An air cylinder's rod end swings on this pin in an aluminium fork, pushing with up to 401 N as a robot's limb moves. The fork is 25.4 mm wide over its cheeks with an 11.5 mm slot in the middle, and its reamed bore is 7.94 mm; the rod end has the same bore and is 11.1 mm wide. Movement should take place in the rod end's ball and not in the aluminium, the pin must be removable in an indoor workshop, and eight are used a year.

To keep the aluminium from wearing, the pin has to stand still in the fork. Its first 6 mm under the head is 7.96 mm across, a 0.02 mm press in one cheek. The rest is 7.90 mm and slides freely through the rod end and the far cheek.

A 12 × 2 mm head stops it on one side. On the other, a 5 mm groove takes a standard E-clip, placed to leave 0.15 mm of play over the fork. The clip only keeps the pin in and carries none of the cylinder's force. A 0.7 mm chamfer leads the tip in.

Double shear gives 401 / (2 × 49) = 4 MPa. Bending between the cheeks' middles gives at most 401 × 18.5 / 4 / 48 = 39 MPa, so free-cutting 303 stainless is strong enough. Every diameter shares one axis, so the pin is turned from bar.

CAD program (build123d, mm):

```python
"""Clevis pin."""

from typing import NamedTuple
from build123d import *

TUBE = 25.4
LEAD_IN = 0.4
PIN_CHAMFER = 0.7
PRESS = 0.02  # by which the pin's seat exceeds its reamed hole
GROOVE_D = 5
GROOVE_W = 0.75
PIN_HEAD_D, PIN_HEAD, PIN_SEAT, PIN_TIP, PIN_PLAY, PIN_FIT, FORK_PLAY = 12, 2, 6, 2, 0.15, 0.04, 0.4


class Eye(NamedTuple):
    """A cylinder's tang or rod end: its bore and its width."""

    hole: float
    width: float

    @property
    def fork(self):
        return self.width + FORK_PLAY

    @property
    def pin(self):
        return self.hole - PIN_FIT


ROD_EYE = Eye(7.94, 11.1)


def turned(outline):
    """A solid of revolution about z through (radius, z) points."""
    with BuildPart() as part:
        with BuildSketch(Plane.XZ):
            with BuildLine():
                Polyline(*outline, close=True)
            make_face()
        revolve(axis=Axis.Z)
    return part.part


def pin_tip(eye, z):
    """The end of a cylinder's pin below z: the groove for its E-clip, and a lead-in."""
    r, end = eye.pin / 2, z - GROOVE_W - PIN_TIP
    return [(r, z), (GROOVE_D / 2, z), (GROOVE_D / 2, z - GROOVE_W), (r, z - GROOVE_W), (r, end + PIN_CHAMFER), (r - PIN_CHAMFER, end), (0, end)]


CLEVIS_GRIP = TUBE + PIN_PLAY
eye = ROD_EYE

r, seat = PIN_HEAD_D / 2, (eye.hole + PRESS) / 2

result = turned([(0, PIN_HEAD), (r - LEAD_IN, PIN_HEAD), (r, PIN_HEAD - LEAD_IN), (r, 0), (seat, 0), (seat, -PIN_SEAT), (eye.pin / 2, -PIN_SEAT - LEAD_IN), *pin_tip(eye, -CLEVIS_GRIP)])
```
